A channel nut must be held up under the lips of a strut channel until its bolt goes in, and this spring does the holding from the galvanised channel floor. With the floor as datum, its upper seat is 20.4 mm high in the held position and 19.5 mm when the nut is pushed in. The force should be 5 to 14 N held and at most 15 N pushed in.

The seat is a ring groove of 17 mm mean diameter, 1.0 mm wide at its floor and 1.2 mm deep, with two opposite stakes of 30 degrees that fold over whatever lies in it. A 12.7 mm bolt comes down the middle. The spring enters through a 22.2 mm slot, then turns a quarter turn clockwise, seen from above, with its foot rubbing on the floor. The air is dry, and a million are made yearly.

The seat sets the coil: 1.0 mm wire on a 17 mm mean diameter, 18 mm outside for the slot and 16 mm inside for the bolt.

Free height is 40.5 mm. Pushed in by 21 mm, the closer-wound upper turn shuts and the 3.45 open turns work at 0.60 N/mm, giving 11.3 N; held, it gives 10.8 N. Shear stress is about 530 MPa, which suits hard-drawn spring steel. The wire is bought galvanised, so nothing is plated after coiling.

The top two thirds of a turn lie flat. That is 240 degrees, against the 210 that the two stakes span, so the wire passes under both with 15 degrees to spare at each end. The foot is a closed turn with a 4 mm straight end. A left-hand coil makes that end trail during the clockwise turn instead of digging into the floor.

So tall a coil can fold if it is dragged far along a rough floor; I accept that for a soft rate.

The part in CadQuery (millimetres):

```python
"""Spring."""

import math

import cadquery as cq

wire_d, coil_r = 1, 8.5
closed_pitch, open_pitch, lead_pitch = 1.05, 10.2, 3.15
seat_turns = 2 / 3  # the top end lies flat in the nut
coils = [(1, closed_pitch), (3.45, open_pitch), (1.05, lead_pitch), (seat_turns, 0)]  # turns and pitch, from the foot
blend = 0.04  # turns each side of a change of pitch
foot = 4


def on_coil(degrees, z):
    a = math.radians(degrees)
    return cq.Vector(coil_r * math.cos(a), coil_r * math.sin(a), z)


angle, z = 0, wire_d / 2
last = cq.Edge.makeLine(cq.Vector(coil_r, foot, z), cq.Vector(coil_r, 0, z))
edges = [last]
for turns, pitch in coils:
    start = angle - 360 * blend
    if pitch:
        helix = cq.Wire.makeHelix(
            pitch,
            (turns - 2 * blend) * pitch,
            coil_r,
            center=cq.Vector(0, 0, z + blend * pitch),
            lefthand=True,
        )
        coil = helix.Edges()[0].rotate(cq.Vector(0, 0, 0), cq.Vector(0, 0, 1), start)
    else:
        end = angle - 360 * turns
        coil = cq.Edge.makeThreePointArc(
            on_coil(start, z), on_coil((start + end) / 2, z), on_coil(end, z)
        )
    joint = cq.Edge.makeSpline(
        [last.endPoint(), coil.startPoint()],
        tangents=[last.tangentAt(1), coil.tangentAt(0)],
    )
    edges += [joint, coil]
    last, angle, z = coil, angle - 360 * turns, z + turns * pitch

path = cq.Wire.assembleEdges(edges)

result = (
    cq.Workplane("XZ", origin=(coil_r, foot, wire_d / 2))
    .circle(wire_d / 2)
    .sweep(path, transition="transformed")
)
```
